Each front caster of a robotic mower swivels on this upright stem and must drop 8 mm when the nose is lifted, which a sensor reads from a 6 x 3 mm magnet on the stem's top. With heights from the lawn, a plastic arm grips the stem in a 9.7 mm bore from 84 to 99, two plain bushes of 10 mm bore guide it from 99 to 106 and from 116 to 123, a DIN 6799 clip of size 8 must stop the drop on the upper bush, and a rubber cap leaves room up to 138. The stem stands in wet grass, carries about 20 N, and takes kerb knocks of about 150 N sideways at the wheel's axle, 40 above the lawn; 60,000 are made yearly.

A kerb knock bends the stem most where it enters the lower bush: 150 N × 59 mm = 8,850 N mm. At 9.8 mm diameter that gives 8,850 / 92 = 96 MPa, well within stainless 304, which also resists the wet.

The same 9.8 mm serves both ends. It is 0.1 mm tight in the arm's 9.7 mm bore and 0.2 mm loose in the bushes, so the stem needs no step and can be headed from plain wire. At 60,000 a year that saves most of the turning; only the clip's groove is left to cut. The blow also sinks the magnet's seat, 6.05 mm across and 3 mm deep, into the top end.

A smooth stem wouldn't do where the arm grips it. The arm's plastic creeps and swells in wet grass, so 0.1 mm of tightness alone can't be trusted to hold the caster when the nose is lifted: if the bore grows by 1%, that tightness is gone. So the stem has a diamond knurl from 1 to 13 mm above its foot, rolled to 10.0 mm over the crests, which would then still stand 0.1 mm deep in the bore's wall. This stays below the lower bush and needs no cutting. The program shows the knurl as a plain band, as wide as its crests.

The stem is 53 mm long and ends at 137, just under the cap. The clip's groove starts 47 mm up, at a height of 131, so the clip meets the upper bush after exactly 8 mm of drop. The groove lies above both bushes, where no bending reaches its 8 mm core.

CAD program (build123d, mm):

```python
"""Caster stem. z = 0 is its foot, 84 above the lawn."""

from math import cos, radians, tan
from build123d import *

CASTER_DROP = 8
TOWER_TOP = 122
STEM_D, STEM_Z = 10, (84, 137)
STEM_CLIP = (8, 16, 1)


def outline(corners, inset=0.0):
    """The closed wire through the corners, moved inward by inset (one number, or one for each side)."""
    spots, n = [Vector(c[0], c[1]) for c in corners], len(corners)
    hand = 1 if sum(spots[i - 1].cross(spots[i]).Z for i in range(n)) > 0 else -1
    insets = inset if isinstance(inset, list) else [inset] * n
    turns = []
    for i, corner in enumerate(corners):
        a, b = (spots[i] - spots[i - 1]).normalized(), (spots[(i + 1) % n] - spots[i]).normalized()
        bend = a.cross(b).Z
        at = spots[i] + (b * insets[i - 1] - a * insets[i]) * (hand / bend)
        if len(corner) < 3 or not corner[2]:
            turns.append((at, None, at))
            continue
        r = max(corner[2] - (insets[i - 1] + insets[i]) / 2 * (1 if bend * hand > 0 else -1), 0.4)
        half = radians(a.get_angle(b)) / 2
        turns.append((at - a * r * tan(half), at + (b - a).normalized() * r * (1 / cos(half) - 1), at + b * r * tan(half)))
    edges = []
    for i, (start, middle, end) in enumerate(turns):
        if middle is not None:
            edges.append(Edge.make_three_point_arc(start, middle, end))
        edges.append(Edge.make_line(end, turns[(i + 1) % n][0]))
    return Wire(edges)


def sketch(corners, inset=0.0, plane=Plane.XY):
    return plane * Face(outline(corners, inset))


def section(corners):
    """A half section (r, z), to be revolved about z."""
    return sketch(corners, plane=Plane.XZ)


STEM_GROOVE = TOWER_TOP + 1 + CASTER_DROP - STEM_Z[0]
STEM_L = STEM_Z[1] - STEM_Z[0]
STEM_R = STEM_D / 2 - 0.1
MAGNET_SEAT = (6.05, 3)
KNURL = (10, 1, 13)  # rolled diamond knurl that the arm grips: width over its crests, start and end; drawn as a plain band

r, seat = STEM_R, MAGNET_SEAT[0] / 2
with BuildPart() as stem:
    revolve(section([(0, 0), (r - 0.5, 0), (r, 0.5), (r, KNURL[1]), (KNURL[0] / 2, KNURL[1]), (KNURL[0] / 2, KNURL[2]), (r, KNURL[2]), (r, STEM_GROOVE), (STEM_CLIP[0] / 2, STEM_GROOVE), (STEM_CLIP[0] / 2, STEM_GROOVE + STEM_CLIP[2] + 0.05), (r, STEM_GROOVE + STEM_CLIP[2] + 0.05), (r, STEM_L - 0.5), (r - 0.5, STEM_L),
                     (seat, STEM_L), (seat, STEM_L - MAGNET_SEAT[1]), (0, STEM_L - MAGNET_SEAT[1])]), Axis.Z)

result = stem.part
```
